Grease must stay in, and clutch dust out, at the back of a release bearing. Your seal goes on the inner edge of a thin steel cap, 0.46 mm thick with a 55.2 mm bore, which turns at up to 7,000 rpm.

Datum is the cap's front face. The lip runs on a still ring, on a ground land of 53.5 mm diameter, 2.1 mm ahead of the datum. The land faces inward and back, its normal 42° from the radial plane. That ring's back end comes within 0.55 mm of the cap. Behind, a fixed plate lies 2.2 mm from the datum, and a fixed hub of 48.2 mm passes through, up to 1 mm off centre. Temperatures run from -40 to 120 °C before the lip's own heat. One per bearing, 100,000 a year.

The lip slides at 733 rad/s × 26.7 mm = 20 m/s in hot grease, so the rubber is FKM. It is vulcanised straight onto the cap's edge, which needs no groove or clamp.

There is only 0.55 mm in front of the cap, so the rubber grips from the bore and the back. It overlaps the back face by 1.3 mm and stands 0.84 mm behind it, 0.9 mm short of the fixed plate. Its narrowest point, 52.4 mm across at the lip, leaves about 1 mm to the hub at full offset.

From the cap's edge a lip about 0.8 mm thick reaches forward and presses outward on the land. It is bent by only 0.15 mm, because at speed it is thrown outward and tightens by itself. FKM stiffens in the cold, so sealing at -40 °C is to be tested.

CAD program (OpenSCAD, mm):

```openscad
/*
Rear seal; z = 0 is the bearing's thrust face, 13.2 mm ahead of the cap's front face, and +Z points forward.

The cap is called the shield here, and the still ring the inner ring.
*/

$fn = 360;
eps = 0.01;

GRIND = 0.1;  // grinding stock
RING_R = 35;
RING_T = 1.9;
BALL_D = 6;
CONTACT = 35;
TRACK_R = 3.1;
BEND_R = TRACK_R - GRIND;

// The corner [r, z] at this distance and angle from a centre in the half section.
function polar(centre, r, angle) = centre + r * [cos(angle), sin(angle)];

OUTER_TRACK = [RING_R - RING_T - BEND_R, -8];  // centre of the outer track's arc
INNER_TRACK = polar(OUTER_TRACK, 2 * (TRACK_R - BALL_D / 2), CONTACT);
INNER_LIP_R = 29.1;
SHIELD_T = 0.46;
SHIELD_BORE_R = 27.6;
SHIELD_TOP = -13.2;
LAND_DEPTH = 0.15;
REAR_ANGLE = 222;
REAR_TOUCH = 0.15;

REAR_LIP = [
    for (p = [[0, 2], [0, -2], [0.6, -3]])
        polar(INNER_TRACK, BEND_R + RING_T - LAND_DEPTH - REAR_TOUCH + p[0], REAR_ANGLE + p[1])
];

back = SHIELD_TOP - 1.3;
bore_r = SHIELD_BORE_R - 1.2;  // at the back face, before rounding
round_r = 0.5;
round_steps = 24;

// the shield's flat inner edge
module shield_section() {
    translate([SHIELD_BORE_R, SHIELD_TOP - SHIELD_T])
        square([INNER_LIP_R - SHIELD_BORE_R, SHIELD_T + eps]);
}

module seal_section() {
    // angle between the back face and the sloping bore
    corner = atan2(REAR_LIP[2][1] - back, REAR_LIP[2][0] - bore_r);
    round_centre = [bore_r + round_r / tan(corner / 2), back + round_r];

    polygon(concat(
        [for (i = [0 : round_steps])
            polar(round_centre, round_r, corner + 90 + (180 - corner) * i / round_steps)],
        [
            [SHIELD_BORE_R + 1.3, back],
            [SHIELD_BORE_R + 1.4, SHIELD_TOP],
            [SHIELD_BORE_R - 0.4, SHIELD_TOP]
        ],
        REAR_LIP
    ));
}

// bonded round the shield's inner edge, its lip on the inner ring's land
module seal() {
    rotate_extrude()
        difference() {
            seal_section();
            shield_section();
        }
}

seal();
```
